- Drives the tilting camera of a racing quadcopter from a micro servo, at 1:1 over 70 degrees.
- Datum: servo axis and the outer face of its horn.
- Mating gear: module 1, 28 teeth, 20 degree pressure angle, axis 28 mm away. Its teeth reach from 2.2 mm behind the datum face to 1.8 mm in front. A spring holds the pair on one flank, so backlash does no harm.
- Horn: plastic, 7 mm hub, one arm 11 mm long, 4 mm wide and 1.4 mm thick, pointing at the mating axis in mid-travel. An M2 screw with a 3.8 mm head holds it on.
- A fixed wall stands 2.8 mm in front of the datum face, and a fixed floor lies 6 mm from the servo axis, on the side away from the mating axis. The camera's cradle sweeps past 2.2 mm behind the datum face.
- Torque: 0.2 N m at stall.
- 200 a year, dry.

Only 70 degrees of travel is used, so a full wheel would be dead weight, and with its 15 mm radius it would strike the floor. The 5.5 mm radius of the hub clears the floor by 0.5 mm. Eight teeth of module 1 span 103 degrees, which leaves 16 degrees beyond each end of travel, more than one tooth.

At stall the tooth force is 0.2 N m / 14 mm = 14 N. At the tip of a tooth it acts 2.25 mm above a root 1.65 mm thick and 3.4 mm wide, and bends it with 6 x 14 N x 2.25 mm / (3.4 mm x (1.65 mm)²) = 20 MPa. Printed PA12, with a strength of some 45 MPa, bears that. It is built lying flat, so each layer holds the whole tooth form. The teeth are thinned for 0.35 mm of backlash in the pair, which lets a printed flank run without binding while the spring takes up the play.

A pocket 1.6 mm deep fits over the horn with 0.2 mm play. The arm in it carries the torque as a key, and adhesive fills the play. A 4.4 mm hole clears the screw's head, so the horn can be removed with the gear on it.

The part in CadQuery (millimetres):

```python
"""Servo gear. Keyed on the servo's horn by a pocket, and bonded there.

The servo axis is the y axis. The datum face, the horn's outer face, lies at y = 15.2 and faces +y; in mid-travel the mating axis lies toward +z.
"""

import math
import cadquery as cq

WALL = 2
PLAY = 0.2
MODULE, TEETH, BACKLASH, GEAR_Y = 1, 28, 0.35, (13.6, 17)
SERVO_Y = (-17, 10)
SPLINE_L = 4
HORN_HUB = 7
HORN_ARM = (11, 4, 1.4)
HORN_WEB = 1.2
HORN_Y = SERVO_Y[1] + SPLINE_L + HORN_WEB


def polar(r, angle):
    return r * math.cos(math.radians(angle)), r * math.sin(math.radians(angle))


def gear_sector(middle, teeth, hub_r):
    """A sector of a gear across GEAR_Y: some involute teeth about the direction middle, on a hub."""
    pitch_r = MODULE * TEETH / 2
    base_r, root_r, tip_r = pitch_r * math.cos(math.radians(20)), pitch_r - 1.25 * MODULE, pitch_r + MODULE
    involute = lambda r: math.degrees(math.tan(a := math.acos(base_r / r)) - a)
    half = lambda r: math.degrees((math.pi * MODULE / 2 - BACKLASH / 2) / (2 * pitch_r)) + involute(pitch_r) - involute(max(r, base_r))
    centres = [middle + (k - (teeth - 1) / 2) * 360 / TEETH for k in range(teeth)]
    width = GEAR_Y[1] - GEAR_Y[0]
    sector = across(GEAR_Y[1]).moveTo(0, 0)
    for centre in centres:
        rise, fall = ([polar(r, centre + side * half(r)) for r in (root_r, base_r, pitch_r, tip_r)] for side in (-1, 1))
        sector = (
            sector.lineTo(*rise[0])
            .lineTo(*rise[1])
            .threePointArc(rise[2], rise[3])
            .lineTo(*fall[3])
            .threePointArc(fall[2], fall[1])
            .lineTo(*fall[0])
        )
    hub = across(GEAR_Y[1]).circle(hub_r).extrude(width)
    return hub.union(sector.close().extrude(width))


def horn(y, depth, play=0):
    """The horn's outline, extruded from y toward -y."""
    arm_l = HORN_ARM[0] - HORN_ARM[1] / 2
    arm_w = HORN_ARM[1] + 2 * play
    hub = across(y).circle(HORN_HUB / 2 + play).extrude(depth)
    arm = across(y).pushPoints([(0, arm_l / 2)]).slot2D(arm_l + arm_w, arm_w, 90).extrude(depth)
    return hub.union(arm)


def across(y):
    """The XZ plane moved to y; it extrudes toward -y."""
    return cq.Workplane("XZ", origin=(0, y, 0))


screw_head = across(GEAR_Y[1]).circle(2.2).extrude(GEAR_Y[1] - GEAR_Y[0])  # round the head of the horn's screw

result = (
    gear_sector(90, 8, HORN_HUB / 2 + WALL)
    .cut(screw_head)
    .cut(horn(HORN_Y, HORN_Y - GEAR_Y[0], PLAY))
)
```
